- Lower half of a sliding clamp on a robot's gripper frame. It carries two spine rails from below while screws pull it up towards a saddle on top.
- The rails are 18 mm square, at 31 mm centres. Their underside is the datum.
- The saddle has two M4 threads on the midline between the rails, 31.4 mm apart along them, from 18.7 to 24.5 mm above the datum.
- Screws: M4 x 25 socket heads, 4 mm high and 7 mm across, on 0.9 mm lock washers 7.6 mm across. Each pulls 1.5 kN.
- End caps nearby hang 6 mm below the datum. Nothing here may hang as low, screw heads included.
- Length along the rails: up to 50 mm.
- Make 600 a year, for oily air.

The screws can only pass between the rails, so the section is a W: two 18.3 mm channels with a rib between them. It is extruded in 6061-T6, sawn to 45 mm, and needs just two counterbored holes.

The floor works as a cantilever from the rib. With 1500 N on each side at the rail's middle, 9.15 mm out, the moment is 13,700 N mm. A 4 mm floor 45 mm long has 120 mm³, so 114 MPa. At 3 mm it would be about 203 MPa, too near yield. Four millimetres also stays above the caps' 6 mm.

Counterbores 8 mm wide and 5.5 mm deep sink head and washer, 4.9 mm together. They put the screw tip 7.6 mm above the rails' tops, through the whole thread. The rib stands 12.5 mm high and leaves 11 mm of metal over the counterbore. The outer walls rise 15 mm and keep the rails from spreading.

The model, in CadQuery:

```python
"""Cradle."""

import cadquery as cq

RAIL = 18
GROOVE_DEPTH = 0.3  # fine V lines on rails, saddles and cradles
SPINE_PITCH = 31
CLAMP_L = 45  # along the spine
CLAMP_PLAY = 0.3
CLAMP_SCREW_PITCH = 31.4
SADDLE_W = SPINE_PITCH + RAIL
SADDLE_CHAMFER = 2
CRADLE_WALL = 3
CRADLE_FLOOR = 4
CRADLE_SIDE_H = 15
CRADLE_RIB_H = 12.5
CRADLE_LINE = 7.5
CRADLE_CBORE_D = 8
CRADLE_CBORE = 5.5
EXTRUDED_R = 0.4
M4_CLEAR = 4.5


def cradle_body():
    """y = 0 is the underside of the spine."""
    width = SADDLE_W + 2 * CRADLE_WALL
    body = (
        cq.Workplane("XY")
        .center(0, (CRADLE_SIDE_H - CRADLE_FLOOR) / 2)
        .box(width, CRADLE_FLOOR + CRADLE_SIDE_H, CLAMP_L)
        .edges("|Z")
        .edges("<Y")
        .chamfer(SADDLE_CHAMFER)
    )
    rails = (
        cq.Workplane("XY")
        .center(0, RAIL / 2)
        .rarray(SPINE_PITCH, 1, 2, 1)
        .box(RAIL + CLAMP_PLAY, RAIL, CLAMP_L)
    )
    above_rib = (
        cq.Workplane("XY")
        .center(0, CRADLE_RIB_H + RAIL / 2)
        .box(SPINE_PITCH, RAIL, CLAMP_L)
    )
    lines = (
        cq.Workplane("XY")
        .center(0, CRADLE_LINE)
        .rarray(width, 1, 2, 1)
        .polygon(4, 2 * GROOVE_DEPTH)
        .extrude(CLAMP_L / 2, both=True)
    )
    return (
        body.cut(rails)
        .cut(above_rib)
        .edges("|Z")
        .filter(lambda e: e.Center().y > CRADLE_LINE)
        .fillet(EXTRUDED_R)
        .cut(lines)
    )


cradle = (
    cradle_body()
    .copyWorkplane(cq.Workplane("XZ", origin=(0, -CRADLE_FLOOR, 0)))
    .rarray(1, CLAMP_SCREW_PITCH, 1, 2)
    .cboreHole(M4_CLEAR, CRADLE_CBORE_D, CRADLE_CBORE)
)

result = cradle
```
